A toothed belt drives the hollow input of a robot's base reducer through this pulley. Distances are from the reducer's input flange, along the axis; mm.

- Input flange: 46 across, pilot bore 33 × 2 deep, three M3 threads on a 38 circle.
- Belt: 16 wide, AT5 profile, centred at 25.5. The driven side has 33 teeth; the motor's pulley guides the belt sideways.
- From 0 to 13 the room round the pulley is 50 across. Beyond that only the belt limits it.
- A fixed plate lies at 42. It goes in together with the pulley; three 6.5 holes in it, on a 38 circle in line with the flange's threads, then pass the pulley's screws and their key.
- A fixed cable sleeve, 29 across, runs through the middle.
- Torque 4.2 N m peak, up to 3,190 rpm, reversing.
- It is fitted and removed from the plate's side.
- 3,000 a year.

The belt runs 25.5 mm from the flange, beyond a narrow passage, so the pulley needs a hub to carry its teeth out there. I turn both from one piece of 6061 bar that already has the AT5 tooth form. That avoids cutting teeth, and the light metal keeps the inertia low on a shaft that reverses.

The hub is 45 mm across and 16.5 long, 2.5 mm clear of the passage all round. The teeth are 18 mm wide for the 16 mm belt. No rims are needed, as the motor's pulley guides the belt.

A short spigot centres the pulley in the flange. Three M3 screws pass through its full 34.5 mm length, with their heads on the open side. Friction needs 4.2 / (3 × 0.019 × 0.15) = 0.5 kN a screw. The 31 mm bore clears the sleeve by 1 mm and leaves 1.8 mm of metal beside the screw holes.

The model, in CadQuery:

```python
"""S pulley."""

import math
import cadquery as cq

SLIP = 0.03
DECK_Z = 184  # underside of the deck that carries the S reducer
S_PLATE_Z = 142
CLEAR = 3.4
GROOVE_FLANK = 25

# reducer
reach, in_d, in_pcd, pilot, bore = 8, 46, 38, 33, 31
# motor
shoulder, rim = 10, 1.5
# belt
pitch, line, face, floor, depth = 5, 0.6, 18, 2.7, 1.1
wheel = 33  # teeth of the pulley

pitch_radius = pitch * wheel / math.tau
tip_radius = pitch_radius - line
root_radius = tip_radius - depth

belt_height = shoulder + rim + face / 2  # the middle of the belt above the motor's flange
input_face = DECK_Z + 12 - reach
input_length = input_face - (S_PLATE_Z + belt_height) + face / 2  # from the reducer's input flange to the far face of its pulley


def polar(radius, degrees):
    t = math.radians(degrees)
    return cq.Vector(radius * math.cos(t), radius * math.sin(t))


def turn(p, degrees):
    c, s = math.cos(math.radians(degrees)), math.sin(math.radians(degrees))
    return p.x * c - p.y * s, p.x * s + p.y * c


def toothed_section(count, z):
    """The section of AT toothed bar: flat floors, on which the belt's teeth bear, straight flanks and round tips."""
    foot, flank = cq.Vector(root_radius, floor / 2), polar(1, GROOVE_FLANK)
    tip = polar(tip_radius, 180 / count)
    corner = foot + flank * ((tip - foot).dot(tip) / flank.dot(tip))
    top = corner - flank * (tip - corner).Length
    low_top, low_foot = cq.Vector(top.x, -top.y), cq.Vector(foot.x, -foot.y)
    section = cq.Workplane("XY", origin=(0, 0, z)).moveTo(low_top.x, low_top.y)
    for k in range(count):
        angle = 360 * k / count
        for p in (low_foot, foot, top):
            section = section.lineTo(*turn(p, angle))
        section = section.threePointArc(turn(tip, angle), turn(low_top, 360 * (k + 1) / count))
    return section.close()


# the pulley's turned outline from its spigot to the teeth: (radius, height)
spigot = (pilot - SLIP) / 2
hub_radius = min(in_d / 2 - 0.5, round(root_radius - 0.3, 1))
hub = [(spigot - 0.3, -1.5), (spigot, -1.2), (spigot, 0), (hub_radius, 0), (hub_radius, input_length - face)]

teeth = toothed_section(wheel, input_length - face).extrude(face)

top_face = cq.Workplane("XY", origin=(0, 0, input_length))
input_holes = top_face.polarArray(in_pcd / 2, 180, 360, 3).circle(CLEAR / 2).extrude(-input_length)
pulley_bore = top_face.circle(bore / 2).extrude(-input_length - 2)

result = (
    cq.Workplane("XZ")
    .polyline([(0, hub[0][1]), *hub, (0, hub[-1][1])])
    .close()
    .revolve(360, (0, 0, 0), (0, 1, 0))
    .union(teeth)
    .cut(input_holes)
    .cut(pulley_bore)
)
```
